Closure for the water tank of a mopping robot. The owner opens it with a fingernail before each run, fills the tank at the tap and closes it again.

Take the centre of the filling hole as datum, on the upper face of the plate round it. The hole is 14 mm in diameter through 2 mm of polycarbonate. The plate lies in a recess 2 mm deep, whose wall is 9.3 mm from the centre. To one side the recess runs on, ending in a round of 4.5 mm radius centred 16 mm out. Nothing may stand above the recess, because the tank slides into the robot with little room over it. Below the plate, 20 mm are free.

The tank is 49 mm deep and reaches 170 mm to one side of the hole. A small pump draws water from it, and no other opening lets air in. Carried on its side, the tank must not drip. We need 150,000 a year.

It must seal by hand pressure, open by fingernail, and still admit air as the pump draws.

Silicone, pressed in a rubber mould, stays soft in water and needs no separate seal. The stem is 14.7 mm in diameter in a 14 mm hole, so it is squeezed 0.35 mm all round. It is hollow, with a wall of about 2.3 mm, which lets it give way as it goes in; its last millimetre tapers as a lead-in.

An 18 mm flange, 1.9 thick, stays 0.1 mm below the top of the recess. A tab of the same thickness reaches 15 mm from the centre. The recess continues 5.5 mm beyond it, which is room for a nail.

A duckbill valve in the middle lets air in. A plain 0.6 mm hole would drip: surface tension holds back about 4 × 0.072 / 0.0006 = 480 Pa there, or 49 mm of water, and on its side the tank can put 170 mm over the hole. As no air gets in elsewhere, a few drops would leave before the vacuum held the rest, but the tank must not drip.

The valve is a 3 mm bore through the flange, closed below by two lips 0.5 mm thick that hang 4 mm down inside the hollow stem and meet in a 3 mm slit. The mould leaves their end closed, and a blade slits it after the oven cure, so that the cut doesn't heal. Water presses the lips shut. Even if they stood 0.05 mm apart, surface tension would hold 2 × 0.072 / 0.00005 = 2,880 Pa, or 294 mm of water.

The pump's pull opens the lips to air. With a modulus of 2 MPa, a lip held over 3 mm bends about 0.003 × 3⁴ / (384 × 2 × 0.5³ / 12) = 0.03 mm at 3 kPa. The slit is then 0.06 mm wide and, even when wet, lets air through at 2 × 0.072 / 0.00006 = 2,400 Pa. A small diaphragm pump pulls well over 3 kPa.

The valve lets no air out, so the plug shuts in up to 154 mm² × 4.3 mm = 0.7 ml more as it is pressed home. Air that warms in the closed tank swells too: 100 ml by 100 × 10 / 293 = 3.4 ml over 10 °C. Two things are to be tested with this valve: the tank on its side, and whether the shut-in air drives drops out through the pump, both as the plug goes in and as a half-full tank warms by 10 °C.

CAD program (OpenSCAD, mm):

```openscad
// Fill plug.

$fn = 96;

WALL = 2.0;
DRAFT = 0.75;
FILL_D = 14;
FILL_TAB = 225; // degrees
BORE = 3; // of the valve
SLIT = 0.05; // a blade cuts the slit, which is drawn this wide to show it

r = FILL_D / 2;

// Two circles and the tangents between them, raised by h; it narrows on the way by the draft.
module link(a, ra, b, rb, h) {
    inset = h * tan(DRAFT);
    hull() {
        translate([a, 0, 0]) cylinder(h = h, r1 = ra, r2 = ra - inset);
        translate([b, 0, 0]) cylinder(h = h, r1 = rb, r2 = rb - inset);
    }
}

// A section in x and z, as deep as the valve needs.
module across(points) {
    rotate([90, 0, 0])
        linear_extrude(height = 6, center = true)
            polygon(points);
}

module valve() {
    intersection() {
        translate([0, 0, -5]) cylinder(h = 6, d = BORE + 1);
        across([[-3.02, 2], [3.02, 2], [0.5, -4], [-0.5, -4]]);
    }
}

module valve_bore() {
    intersection() {
        translate([0, 0, -5]) cylinder(h = WALL + 5, d = BORE);
        across([
            [-2.9, 3], [-0.17, -3.5], [-SLIT / 2, -3.5], [-SLIT / 2, -6],
            [SLIT / 2, -6], [SLIT / 2, -3.5], [0.17, -3.5], [2.9, 3]
        ]);
    }
}

module plug() {
    difference() {
        union() {
            rotate_extrude()
                polygon([
                    [0, WALL - 0.1], [r + 1.9, WALL - 0.1], [r + 2, 0],
                    [r + 0.35, 0], [r + 0.3, -4], [r - 0.6, -5],
                    [r - 1.9, -5], [r - 2, 0], [0, 0]
                ]);
            rotate([0, 0, FILL_TAB]) link(r, 3.5, 12, 3, WALL - 0.1);
            valve(); // a duckbill valve hangs in the hollow stem
        }
        valve_bore(); // its bore narrows to the slit between the lips
    }
}

plug();
```
